- Closes a robot joint over its circuit board, against splashes of milk and water. It comes off for service.
- Datum: the axis of the joint's side port; heights along the joint axis.
- Rim of the housing: 118 across, in a plane that crosses the joint axis at 49.5 and rises by 12° toward the port.
- On the rim lies a foam strip, 2 wide and 1.5 high, to be squeezed by a third.
- Four M3 threads on a 103 circle, counted from the port: at 45° and 315° their bosses end at 54, at 135° and 225° at 40. Over each boss a spot face 8 across is cut, also into the barrel's wall, which is 110 across inside.
- Wire loops rise to 68, within 40 mm of the joint axis.
- No load but a knock by hand.
- 36 a year, with no money for a mould.

A thin cap on a slanted rim, with four posts inside, would be a moulding in large numbers. For 36 a year I print it in resin and paint it.

The shell is 119 across, so it covers the rim, with a 2.5 mm wall. Its crown is at 72. Inside, that gives 69.5 on the axis and about 68.5 at 40 mm out, just over the wires.

The edge stops 1 mm above the rim. What holds it there are the posts, 7.2 mm thick, which stand on the housing's bosses. The screws are drawn to 0.2 N m and set with threadlocker. Each then pulls with about 330 N, which is 23 N/mm² under its head, and shortens the longest post, 24 mm, by 0.1 mm. So the foam keeps at least a third of squeeze and the edge isn't bent. The 1 N m that an M3 screw bears in metal is too much here: about 110 N/mm² under the head would crush the resin, and the long posts would give 0.5 mm.

The screw heads lie in 6.2 mm holes, bearing at a height of 64: 8 mm under the crown, and 6.5 mm under the lid's face at that place. With M3 × 16 near the port and M3 × 30 at the back, 6 mm of thread engage at all four bosses. The upper edge is rounded to 8 mm.

The screws pass inside the foam, which can't seal their holes. Milk or water that stands in a recess would creep under a dry head and down the 3.4 mm hole to the circuit board. So I set each head on a 1 mm bead of silicone sealant round the shank, renewed whenever the lid has been off. It is a neutral-curing kind, as the acetic acid of the common one would attack the board's copper. The screws are tightened while it is wet, so their heads still bear on the resin. Wet silicone also eases their turning: even if each then pulls a third more, 440 N, that is 30 N/mm² under its head, and 0.13 mm on the longest post.

The model, in build123d:

```python
"""Large lid."""

from dataclasses import dataclass
from build123d import *

X = Vector(1, 0, 0)
Z = Vector(0, 0, 1)
UP = (Align.CENTER, Align.CENTER, Align.MIN)
PITCH = {2.5: 0.45, 3: 0.5, 4: 0.7, 5: 0.8, 6: 1, 8: 1.25, 16: 2, 20: 1.5}  # metric threads
CLEAR = {2.5: 2.9, 3: 3.4, 4: 4.5, 5: 5.5, 6: 6.6, 8: 8.5}  # clearance holes
TAP_DRILL = {2.5: 2.05, 3: 2.5, 4: 3.3, 5: 4.2, 6: 5, 8: 6.8, 16: 14, 20: 18.5}
CSK_HEAD, CSK_SUNK = 2.24, 0.2  # ISO 10642: head over thread diameter, and how far the head lies under the face
PLAY = 0.04  # comes off a spigot
PRESS = 0.02  # interference of a press fit


def frame(origin, z=Z, x=None):
    return Location(Plane(origin, x_dir=x, z_dir=z))


def circle_of(diameter, angles, z=0, way=Z):
    """Places on a bolt circle, each looking along way. angles: a list, or a count to space evenly."""
    angles = [360 * (k + 0.5) / angles for k in range(angles)] if isinstance(angles, int) else angles
    return [Rot(0, 0, a) * frame((diameter / 2, 0, z), way) for a in angles]


@dataclass
class Holes:
    """Like holes. Each place lies at a mouth and looks out of the material."""
    places: list
    d: float
    depth: float
    tapped: bool = False
    reamed: bool = False
    blind: bool = False  # a blind hole is drilled deeper than its thread, and ends in the drill's point
    flat: bool = False  # a counterbore
    countersink: float = 0
    fine: float = 0  # the pitch of a fine thread

    @property
    def pitch(self):
        return self.fine or PITCH[self.d]

    @property
    def drill(self):
        return round(self.d - self.fine, 1) if self.fine else TAP_DRILL[self.d] if self.tapped else self.d

    @property
    def drilled_depth(self):
        return self.depth + (2.5 * self.pitch if self.tapped and self.blind else 0)


def drill(*groups):
    """Cuts the holes out of the part that is being built."""
    for holes in groups:
        r, core, sink = holes.d / 2, holes.drill / 2, holes.countersink / 2
        points = [(0, 0.3), (sink + 0.3, 0.3), (r, r - sink)] if sink else [(0, 0.3), (r, 0.3)]
        points += [(r, -holes.depth)]
        if holes.blind and holes.tapped:
            points += [(core, -holes.depth), (core, -holes.drilled_depth)]
        points += [(0, -holes.drilled_depth - (0.6 * core if holes.blind else 0))]
        tool = Solid.revolve(Face(Wire.make_polygon([(u, 0, v) for u, v in points])), 360, Axis.Z)
        with Locations(*holes.places):
            add(tool, mode=Mode.SUBTRACT)


CAST_STOCK = 1.5
CAST_FILLET = 2
BOSS_H = 8
SPOT_FACE = 8
LID_WALL = 2.5
LID_RECESS = 8
LID_BEAD = (0.6, 3)  # round the rim of the wrist lids: how far it stands out, and its height
STANDOFF = 20
BOARD_T = 2.4
BRAKE_ANGLE = 90
READER_ANGLE = 256
PIN_D = 3
PIN_HEIGHT = 3.5
PIN_STROKE = 3
STAR_T = 2
CODE_RING_T = 4
CLUTCH_SHIM = 0.5  # DIN 988, picked in steps of 0.1 to take up the stack's tolerance, and proved by the torque at which the star slips
END_FLOAT = 0.25  # the wave spring behind the rear bearing lies flat after this, and stops the rotor
LID_GAP = 1


class Module:
    """Sizes of a joint module, large and small. It turns about z; the output looks down, the lid up, the side port along +x."""

    def __init__(self, name):
        size = lambda large, small: large if name == "Large" else small
        self.name = name
        # housing and lid
        self.barrel, self.port_d, self.blend = size(118, 76), size(114, 73), size(4, 3)
        self.out, self.port, self.top = size(65, 47), size(71, 47.65), size(72, 56)  # coupling plane, port face, crown of the lid
        self.gap = size(2.5, 2)
        self.slant, self.slant_z = size(12, 20), size(49.5, 26.5)
        self.lid_edge, self.crown = size(8, 7), size(2, 2.5)
        self.lid_circle = size(103, 64)
        self.lid_screws = size({45: 16, 135: 30, 225: 30, 315: 16}, {60: 25, 180: 40, 300: 25})  # angle: length
        # coupling: a spigot in a socket, with countersunk radial screws under a band
        self.socket, self.spigot_bore, self.spigot = size(103, 63), size(87, 51), size(11, 8)
        self.play = size(2, 1) * PLAY  # in a milled bore
        self.neck, self.neck_length = self.port_d - 2 * CAST_STOCK, self.spigot + size(0.3, 0.9)
        self.m, self.radial_count, self.radial_length, self.radial_z = size(4, 3), size(10, 8), size(12, 8), size(5.5, 4.2)
        # strain wave gear, catalogue sizes 25 and 14
        self.gear_size, self.gear_d, self.spline_d, self.tooth_d = size(25, 14), size(110, 70), size(85, 50), size(63.5, 35.5)
        self.gear_circle, self.spline_circle, self.gear_count, self.spline_count = size(102, 64), size(77, 44), size(12, 8), size(16, 8)
        self.recess = self.gear_circle - 2 * self.m - 1  # in the gear's back: it centres the front flange, and that the motor housing
        self.flange_d = self.gear_d - 0.4  # both lie free in the gear seat
        self.gear_screw, self.spline_screw, self.plate_t = size(35, 25), size(16, 10), size(8, 5)
        self.spline_z, self.ring_z0, self.ring_z1 = size(-59, -44), size(-52, -39), size(-32, -26)
        self.wave_z0, self.wave_z1 = size(-50, -38), size(-35, -28)
        self.front_t, self.flange_t, self.ledge_t, self.ledge_bore = size(3, 2), size(3, 2.5), size(10, 8.5), size(94, 58)
        self.seat_z = self.ring_z1 + self.front_t + self.flange_t
        # rotor shaft, its bearings (6805, 6803) and its outer seal
        self.bearing, self.bearing_size = size(6805, 6803), size((25, 37, 7), (17, 26, 5))
        self.bearing_bore, self.bearing_d, self.bearing_w = self.bearing_size
        self.bearing_seat, self.floating_seat, self.journal = self.bearing_d - PRESS / 2, self.bearing_d + PRESS / 2, self.bearing_bore + PRESS / 2  # K7, H7 and k5
        self.seal_bore, self.seal_d, self.seal_w = size(24, 16), size(32, 24), size(4, 3)
        self.shaft_bore, self.wave_bore = size(18, 11.5), size(22, 15)
        self.wave_seat = self.wave_bore + size(0.035, 0.025)  # pressed into the wave generator
        self.front_z, self.rear_z, self.deck_z = size(-27, -22), size(8, 2), size(18, 10)  # under each bearing; rear face of the motor housing
        # cable tube: pressed into the output flange, sealed in the wave generator, and carried in the rotor shaft's end
        self.tube_d, self.tube_bore, self.tube_seat = size(16, 10), size(13, 7), size(16.5, 10.5)
        self.tube_bearing, self.tube_bearing_size = size(6702, 679), size((15, 21, 4), (9, 14, 4.5))
        self.tube_journal, self.tube_bearing_seat = self.tube_bearing_size[0] + size(PRESS / 2, PRESS / 4), self.tube_bearing_size[1] + PRESS / 2
        # frameless motor
        self.stator_d, self.stator_bore, self.stack, self.winding, self.rim = size(85, 50), size(63, 35), size(13, 8), size(5.5, 4), size(2.2, 1.6)
        self.rotor_bore, self.stack_z, self.motor_d = size(51, 26), size(-12.5, -11), size(91, 55)
        # brake, encoders and board
        self.gauge = size(23.5, 15)  # solenoid and read heads stand this far from the axis
        self.star_z = self.deck_z + PIN_HEIGHT + PIN_D / 2 - STAR_T
        self.star_tip, self.star_hub, self.spoke = self.gauge - 1, self.gauge - PIN_STROKE - 0.6, size(5, 4)  # two radii, and the width of a spoke's tip
        self.clutch, self.clutch_h, self.clutch_free = size((34, 25.4, 0.8), (22.5, 17.3, 0.4)), size(1.2, 0.6), size(1.6, 0.85)  # a disc spring on each face of the star: outside, inside, thickness; heights
        self.clutch_force = size(520, 105)  # the star slips at 2 and 0.3 N m
        self.shim_d, self.shim_z = size(35, 24), self.star_z + STAR_T + self.clutch_h
        self.clip_t, self.groove_d, self.groove_w = size((1.2, 23.9, 1.3), (1, 16.2, 1.1))  # DIN 471: it backs the shim
        self.code_z = self.shim_z + CLUTCH_SHIM + self.clip_t
        self.shaft_top = self.code_z + CODE_RING_T + 0.5
        self.preload, self.preload_force = size((36.6, 31, 0.6, 4), (25.6, 21.4, 0.35, 4)), size(150, 55)  # the gear's thrust at peak torque is 120 and 40 N
        self.preload_h = self.preload[2] + END_FLOAT
        self.standoff_circle, self.board_d, self.board_z = size(80, 46), size(92, 56), self.deck_z + STANDOFF
        self.lead_angle, self.lead_r, self.lead_hole, self.riser_r = size(118, 136), size(36, 20), size(10.5, 7), size(50, 31)
        self.wire, self.phase_wire, self.signal_wire = size(3, 1.8), size(2, 1.4), 1.4
        self.power_pitch, self.power_plug, self.power_amps = size(5.08, 3), size((7, 15), (5.6, 10)), size(30, 13)  # depth and mated height
        self.plugs = {  # radius, angle, poles
            "inner": (size(22, 12), 180, 4), "outer": (size(28, 18), 0, 4), "motor": (size(35, 21), self.lead_angle, 3),
            "brake": (size(38, 21), BRAKE_ANGLE, 2), "motor encoder": (size(38, 21), READER_ANGLE - size(11, 17), 4), "output encoder": (size(38, 21), READER_ANGLE + size(11, 17), 4)}
        self.rated, self.peak = size(67, 7.8), size(150, 28)

    @property
    def port_face(self):
        return frame((self.port, 0, 0), X, Z)

    @property
    def slant_plane(self):
        return Plane(Pos(0, 0, self.slant_z) * Rot(0, -self.slant, 0))

    def boss_z(self, angle):
        return self.top - LID_RECESS - self.lid_screws[angle] + 6

    def radial(self, diameter, face=Location()):
        return [face * p for p in circle_of(diameter, self.radial_count, -self.radial_z, X)]

    def socket_holes(self, face=Location()):
        return Holes(self.radial(self.neck, face), CLEAR[self.m], (self.neck - self.socket) / 2 + 1, countersink=CSK_HEAD * self.m + 2 * CSK_SUNK)

    def spigot_holes(self, face=Location()):
        return Holes(self.radial(self.socket, face), self.m, (self.socket - self.spigot_bore) / 2 + 0.5, tapped=True)

    def gear_holes(self, z, depth):
        return Holes(circle_of(self.gear_circle, self.gear_count, z, -Z), CLEAR[self.m], depth)

    def station(self, angle):
        return Rot(0, 0, angle) * Pos(self.gauge, 0, self.deck_z)

    def pitch(self, plug):
        return self.power_pitch if plug in ("inner", "outer", "motor") else SIGNAL_PITCH

    def plug_place(self, plug):
        radius, angle, _ = self.plugs[plug]
        return Rot(0, 0, angle) * Pos(radius, 0, BOARD_T)


LARGE, SMALL = Module("Large"), Module("Small")
SIGNAL_PITCH = 2


def housing_holes(j):
    gear = Holes(circle_of(j.gear_circle, j.gear_count, j.seat_z, -Z), j.m, j.ledge_t + 1 + CAST_FILLET, tapped=True)
    lid = Holes([circle_of(j.lid_circle, [a], j.boss_z(a))[0] for a in j.lid_screws], 3, BOSS_H, tapped=True)
    return gear, lid, j.socket_holes(j.port_face)


def dome(d, z0, z1, edge, crown):
    """A closed lid shape: an upright side, a round edge and a shallow crown."""
    with BuildPart() as body:
        with BuildSketch(Plane.XZ) as section:
            with BuildLine():
                Polyline((0, z1), (0, z0), (d / 2, z0), (d / 2, z1 - crown))
                TangentArc((0, z1), (d / 2, z1 - crown), tangent=(1, 0))
            make_face()
            fillet(section.vertices().group_by(Axis.X)[-1].sort_by(Axis.Y)[-1], edge)
        revolve(axis=Axis.Z)
    return body.part


def rim_ring(d, rim, height):
    """A ring 2 wide and d across, which lies on the plane rim."""
    with BuildPart() as strip:
        Cylinder(d / 2, 2 * d)
        Cylinder(d / 2 - 2, 2 * d, mode=Mode.SUBTRACT)
        split(bisect_by=rim, keep=Keep.TOP)
        split(bisect_by=rim.offset(height), keep=Keep.BOTTOM)
    return strip.part


j = LARGE
d = j.barrel + 1
z0 = 0
top = j.top
edge = j.lid_edge
crown = j.crown
rim = j.slant_plane.offset(LID_GAP)
bosses = housing_holes(j)[1].places
beaded = j is SMALL

bead = rim_ring(d + 2 * LID_BEAD[0], rim, LID_BEAD[1])
outside, inside = dome(d, z0, top, edge, crown), dome(d - 2 * LID_WALL, z0 - 1, top - LID_WALL, edge - LID_WALL, crown)
mouths = [Pos(p.position.X, p.position.Y, top) for p in bosses]
with BuildPart() as posts:
    with Locations(*bosses):
        Cylinder(SPOT_FACE / 2 - 0.4, top, align=UP)
    with Locations(*[p * Pos(0, 0, -LID_RECESS - LID_WALL) for p in mouths]):
        Cylinder(SPOT_FACE / 2 + 0.6, top, align=UP)
    add(dome(d - 1, z0 - 20, top - 0.5, edge - 0.5, crown), mode=Mode.INTERSECT)
with BuildPart() as lid:
    add(outside)
    add(inside, mode=Mode.SUBTRACT)
    split(bisect_by=rim, keep=Keep.TOP)
    if beaded:
        add(bead)
    add(posts.part)
    drill(Holes(mouths, 6.2, LID_RECESS), Holes(mouths, CLEAR[3], top))  # sealed by a bead of silicone under each screw head

result = lid.part
```
